The vertical carriage of a screwdriving machine joins guide blocks, drive belt and tool head. x runs along the travel from the carriage's middle, y across, z forward from the rail seats.

- Four guide blocks, 35 (x) by 27 mm, have their tops at z 13 and centres at x ±20, y ±21.5, each with M3 threads 15 (x) by 20 mm apart and 3.5 mm deep.
- A belt clamp's top is at z 1.5, with M3 threads at x -14.5 and -5.5, y 1.5. It lies in a channel 31 mm wide and pulls with up to 170 N.
- A fixed cover passes through at y ±30, z 22 to 28.
- The head plate's back is at z 37, with M5 screws at x ±27, y ±40 and 4 mm dowels at x 0, y ±40. It must return to its place after removal.
- Two bits push the head toward -x with 208 N, 104 mm ahead of the rail seats.
- A switch flag is held by one M3 screw on the end at x -37.5, at y -27.5, z 16.5.

The fixed cover lies between the guide blocks and the head, so the carriage has to reach round it. That makes it a channel: a 7 mm web on the blocks, 2 mm behind the cover, and two cheeks 10 mm wide that pass it with 5 mm on each side and end at z 37.

The bits' push acts 67 mm ahead of the cheeks: 14 N m. Over screws 54 mm apart that is 260 N on a pair of M5, which threads in aluminium carry easily. A reamed dowel hole midway along each cheek brings the head back to its place.

I mill it from a block of 6061, 75 mm long. A rib 12 mm wide runs down from the web to the belt clamp. The clamp's screws go in through deep counterbores from the front, so their heads sit 5 mm above the clamp and the screws stay short. The block screws' heads are let 2 mm into the web, to pass behind the cover.

The part in CadQuery (millimetres):

```python
"""Z saddle."""

import cadquery as cq

SIDES = (-1, 1)
CLEARANCE = {3: 3.4}
COUNTERBORE = {3: 6.5}
TAP_DRILL = {3: 2.5, 5: 4.2}
DOWEL_DEPTH = 5
DOWEL_FITS = (3.98, 4.02)

BLOCK_LENGTH = 35
BLOCK_HOLES = (15, 20)  # of a block: along, across
BLOCK_GRIP = 5  # under the heads of a block's screws

SADDLE = 75  # length of the carriage
GAUGE = 21.5  # from the middle to each rail
FLOOR = -18  # of the belt channel
CLAMP = -10  # from the carriage's middle
TOP = 13
WEB = 7
REACH = 37
CLAMP_HALF = 9
CLAMP_TOP = 19.5
Z_CHEEK = (35, 45)
CHEEK_MIDDLE = sum(Z_CHEEK) / 2

block_screws = [
    (a * (SADDLE - BLOCK_LENGTH) / 2 + c * BLOCK_HOLES[0] / 2, b * GAUGE + d * BLOCK_HOLES[1] / 2)
    for a in SIDES for b in SIDES for c in SIDES for d in SIDES
]
clamp_screws = [(CLAMP + s * 4.5, 1.5) for s in SIDES]
head_screws = [(x, s * CHEEK_MIDDLE) for s in SIDES for x in (27, -27)]

web_top = cq.Workplane("XY", origin=(0, 0, TOP + WEB))
cheek_top = cq.Workplane("XY", origin=(0, 0, REACH))
flag_seat = (-SADDLE / 2, -GAUGE - 6, TOP + 3.5)

# A carriage whose cheeks reach round the axis's cover, with a rib down to the belt clamp.
part = (
    cq.Workplane("YZ")
    .polyline([
        (Z_CHEEK[1], TOP), (Z_CHEEK[1], REACH), (Z_CHEEK[0], REACH), (Z_CHEEK[0], TOP + WEB),
        (-Z_CHEEK[0], TOP + WEB), (-Z_CHEEK[0], REACH), (-Z_CHEEK[1], REACH), (-Z_CHEEK[1], TOP),
    ])
    .close()
    .extrude(SADDLE / 2, both=True)
)
rib = (
    cq.Workplane("XY", origin=(CLAMP, 0, FLOOR + CLAMP_TOP))
    .rect(2 * CLAMP_HALF, 12)
    .extrude(TOP - FLOOR - CLAMP_TOP)
    .edges("|Z")
    .fillet(2)
)
part = part.union(rib)

# Clearance holes with counterbores, for the rail blocks and the belt clamp
part = (
    part.copyWorkplane(web_top)
    .pushPoints(block_screws)
    .cboreHole(CLEARANCE[3], COUNTERBORE[3], WEB - BLOCK_GRIP)
    .copyWorkplane(web_top)
    .pushPoints(clamp_screws)
    .cboreHole(CLEARANCE[3], COUNTERBORE[3], TOP + WEB - (FLOOR + CLAMP_TOP + 5))
)

# Thread for the flag's screw, with its tap drill
part = (
    part.faces("<X").workplane(origin=flag_seat)
    .hole(3, 5.2)
    .faces("<X").workplane(origin=flag_seat)
    .hole(TAP_DRILL[3], 6.2)
)

# Threads for the head's screws, with their tap drill
part = (
    part.copyWorkplane(cheek_top)
    .pushPoints(head_screws)
    .hole(5, 10)
    .copyWorkplane(cheek_top)
    .pushPoints(head_screws)
    .hole(TAP_DRILL[5], 11.5)
)

# Blind dowel holes that end in the drill's point
d = DOWEL_FITS[0]
dowel = (
    cq.Workplane("XZ")
    .polyline([(0, 0), (d / 2, 0), (d / 2, -DOWEL_DEPTH), (0, -DOWEL_DEPTH - 0.3 * d)])
    .close()
    .revolve(360, (0, 0, 0), (0, 1, 0))
)
for s in SIDES:
    part = part.cut(dowel.translate((0, s * CHEEK_MIDDLE, REACH)))

result = part
```
